- Common terminal of one relay pole: carries a moving contact blade and connects it to the circuit board.
- Datum: board face, z = 0.
- Blade: phosphor bronze, 0.15 mm thick and 4 mm wide, joined flat to the terminal from z = 5.15 and free to bend from z = 7 upward. A pusher loads it at z = 16.2 with an estimated 1 N.
- Plastic base: a groove 0.54 x 3.54 mm, from z = 1 to 5, open at the top. Below it, a slot of 0.9 x 1.3 mm leads to the board.
- Board: 1.6 mm thick, 1.3 mm hole, soldered on the far side.
- Current: 3 A at 250 V.
- The blade's root must not shift, since the contact gap is only 0.5 mm.
- Two per relay, 200,000 a year.

The blade needs a rigid root and the board a solderable pin. One flat brass blank gives both, stamped without any bend that could spring or vary. C260 conducts well and takes the blade's spot welds; the pin is tinned for soldering after welding.

- **Tab:** 0.6 x 3.6 mm, 0.06 mm over the groove in both directions, so it is a press fit over 4 mm of height. Its shoulders stop on the groove's bottom at z = 1 and set the height.
- **Top:** the tab ends at z = 7, where the blade must start to bend. The 1.85 mm of overlap below has room for the welds.
- **Pin:** 1 mm wide. Its diagonal is 1.17 mm, so it enters the 1.3 mm hole. It reaches 1.4 mm past the board for the solder.
- **Current:** 3 A / (0.6 x 1) = 5 A/mm² in the pin.
- **Stiffness:** at the groove's mouth the pusher gives at most 1 x 11.2 / 0.216 = 52 MPa.

CAD program (build123d, mm):

```python
"""Relay terminal. Carries a blade, which bends over its top edge"""

from build123d import *

SEAT_FROM = 1
TAB_T = 0.6
TAB_W = 3.6
TAB_PIN = 1
TAB_PIN_L = 3
BLADE_ROOT = 7

with BuildPart() as terminal:
    with BuildSketch(Plane.YZ), Locations((0, SEAT_FROM)):
        Rectangle(TAB_W, BLADE_ROOT - SEAT_FROM, align=(Align.CENTER, Align.MIN))
        Rectangle(TAB_PIN, SEAT_FROM + TAB_PIN_L, align=(Align.CENTER, Align.MAX))
    extrude(amount=TAB_T / 2, both=True)

result = terminal.part
```
